Background: a vacuum gauge hangs on the side of a water-jacketed plasma chamber. This short pipe leads to it through both chamber walls.

Requirements, from the chamber's vertical axis:
- The inner wall has a 140 mm bore and is 148 mm outside; the jacket is 164 mm outside. Both have a level hole of 28.1 mm for this part, and both joints must be tight against vacuum and water at 3 bar.
- The inner end may not stand into the bore, nor leave a pocket.
- The outer end is a KF25 flange to ISO 2861. The clamp reaches 6 mm behind its face; leave at least 30 mm between clamp and jacket for fingers.
- 2.45 GHz microwaves must lose at least 50 dB before the gauge.
- The gauge and its fittings weigh 0.5 kg, about 60 mm beyond the face.
- Yearly need: 20.

The standard fixes the flange: 40 mm across, a 26.2 mm recess 2.5 mm deep, and a 15° back for the clamp. Behind it I run a 28 mm tube with a 24 mm bore, which fits the walls' holes with 0.1 mm play.

That bore is also the microwave barrier. A 24 mm pipe passes nothing below 7.3 GHz, and at 2.45 GHz it takes off about 1.25 dB per millimetre. With the face 126 mm from the chamber's axis the pipe is 56 mm long, so some 70 dB. The same length leaves 38 mm between jacket and clamp.

One piece of 304L bar, turned, avoids a weld between tube and flange. The inner end is then cut to the chamber's 70 mm radius, so it ends flush with the bore all round. The gauge's 0.5 N m stresses the neck by less than 1 MPa.

The model, in build123d:

```python
"""Gauge port. Its flange's face lies on z = 0 and looks up; the chamber's vertical axis lies along x here, at z = -126."""

from math import radians, tan
from build123d import *

KF = {16: (30, 17.2, 20, 16), 25: (40, 26.2, 28, 24)}  # ISO 2861: outside, recess, tube, bore
KF_RECESS = 2.5
BORE = 140
GAUGE_PORT_R = 126
RIGHT = Vector(1, 0, 0)
BACK = Vector(0, 1, 0)
UP = Vector(0, 0, 1)
STANDING = (Align.CENTER, Align.CENTER, Align.MIN)
CUT = Mode.SUBTRACT


def at(point, z=UP, x=None):
    """A place with its origin at point, its z along z and its x along x."""
    z = Vector(z).normalized()
    x = Vector(x) if x is not None else RIGHT if abs(z.X) < 0.9 else BACK
    return Location(Plane(point, x_dir=x - z * x.dot(z), z_dir=z))


def spot(place, x=0, y=0, z=0):
    return (place * Pos(x, y, z)).position


def way(place, along=UP):
    return spot(place, *along) - place.position


def bosses(d, length, points=((0, 0, 0),), along=UP, mode=Mode.ADD):
    with Locations(*[at(p, along) for p in points]):
        Cylinder(d / 2, length, align=STANDING, mode=mode)


def holes(d, depth, points=((0, 0, 0),), along=UP):
    bosses(d, depth, points, along, CUT)


def turned(*profile, place=Location(), mode=Mode.ADD):
    """Revolves a closed list of (diameter, z) about the z of place."""
    with BuildSketch(Plane(place * Plane.XZ.location)) as section:
        Polygon(*[(d / 2, z) for d, z in profile], align=None)
    revolve(section.sketch, Axis(place.position, way(place)), mode=mode)


def kf_end(size, length, place=Location()):
    """A KF flange (ISO 2861) whose face looks along the z of place, on a tube of that length."""
    d, recess, tube, bore = KF[size]
    turned((bore, -KF_RECESS), (recess, -KF_RECESS), (recess, 0), (d, 0), (d, -3), (tube, -3 - tan(radians(15)) * (d - tube) / 2), (tube, -length), (bore, -length), place=place)


with BuildPart() as port:
    kf_end(25, GAUGE_PORT_R - BORE / 2 + 2)
    holes(BORE, BORE, [(-BORE / 2, 0, -GAUGE_PORT_R)], RIGHT)

result = port.part
```
